- Sits between the two blades of hand shears. It is the bearing for their pivot, and the rest on which the upper blade slides behind that pivot.
- Datum: pivot axis, and z = 0 on the lower blade's ground flat; x runs toward the tips.
- Lower blade: 9.00 mm hole, 1.6 mm deep below z = 0, with a spring just beneath. The flat runs from x = -12 to 6.5 and 6.25 mm to the side, where a flange rises. The part must stay fixed to this blade.
- Upper blade: ground face at z = 6.3, swinging 87.5 degrees. It may touch only well behind the pivot, so that a spring at the pivot tips the cutting edges together.
- Pivot journal: 5.95 mm, hardly ever oiled.
- Loads: 800 N sideways from the journal; up to 132 N down from the upper blade.
- Quantity: 200,000 a year.

With oil so rare, the part should carry its own, so it is sintered bronze, sized and soaked in oil. Every step lies along the pressing axis, as the press needs.

The body is a 12 mm bush with a tail reaching 11 mm behind the pivot, which just fits the flat. Only the tail's end, from 7.5 to 11 mm, rises to the full 6.3 mm. The rest is 0.5 mm lower and never touches the upper blade. That ride has about 35 mm² of face, so 132 N gives 4 MPa.

A 9.04 mm spigot presses into the 9.00 mm hole. It is 1.45 mm long, so it stays 0.15 mm clear of the spring's seat.

The 6.00 mm bore runs through body and spigot. Less its chamfers it bears on 6.65 mm, and 800 N / (5.95 x 6.65) gives 20 MPa. It is sized to leave 0.05 mm of play, and a mandrel keeps it open during pressing in.

CAD program (OpenSCAD, mm):

```openscad
/*
Spacer. A bush with a tail, standing on the flat of the finger blade, which is the lower one; the thumb blade is the upper. Drawn at its finished size: stock, here 0, is what a blank would leave for sizing.
*/

$fn = 96;

SHEET = 2;
CORNER_R = 1;
// the spacer's own bore, sized, and the finger blade's hole for the spigot, ground H6
BORE = 6;
BORE_CHAMFER = 0.3;
SEAT_D = 9;
FLAT_DEEP = 0.15;
MESH = 5;  // from each blade's outer face to the middle between the blades
// oil-filled bronze; its length is taken over the ride
SPACER_D = 12;
SPACER_L = 2 * (MESH - SHEET + FLAT_DEEP);
// the raised end of the spacer's tail, on which the thumb blade slides
RIDE_IN = 7.5;
RIDE_OUT = 11;
RIDE_H = 0.5;
// pressed into the finger blade, on a mandrel that keeps the bore's size
SPIGOT_D = SEAT_D + 0.04;
SPIGOT_L = 1.45;
stock = 0;
eps = 0.01;

module outline() {
    hull() {
        circle(d = SPACER_D);
        // tail, with its two corners rounded
        offset(r = CORNER_R)
            intersection() {
                circle(r = RIDE_OUT - CORNER_R);
                translate([-RIDE_OUT, -SPACER_D / 2 + CORNER_R])
                    square([RIDE_OUT - CORNER_R, SPACER_D - 2 * CORNER_R]);
            }
    }
}

module ride_cut() {
    translate([-RIDE_IN, -SPACER_D, SPACER_L - RIDE_H])
        cube([2 * RIDE_IN, 2 * SPACER_D, SPACER_L]);
}

module spigot() {
    r = SPIGOT_D / 2 + stock;
    translate([0, 0, -SPIGOT_L])
        hull() {
            cylinder(r = r - BORE_CHAMFER, h = SPIGOT_L + eps);
            translate([0, 0, BORE_CHAMFER])
                cylinder(r = r, h = SPIGOT_L - BORE_CHAMFER + eps);
        }
}

// through the bush and the spigot, chamfered at both ends
module bore() {
    r = BORE / 2 - stock;
    mouth_r = r + BORE_CHAMFER + eps;
    bottom = -SPIGOT_L;
    top = SPACER_L - RIDE_H;
    rotate_extrude()
        polygon([
            [0, bottom - eps],
            [mouth_r, bottom - eps],
            [r, bottom + BORE_CHAMFER],
            [r, top - BORE_CHAMFER],
            [mouth_r, top + eps],
            [0, top + eps]
        ]);
}

module spacer() {
    difference() {
        union() {
            difference() {
                translate([0, 0, -stock])
                    linear_extrude(height = SPACER_L + 2 * stock)
                        outline();
                ride_cut();
            }
            spigot();
        }
        bore();
    }
}

spacer();
```
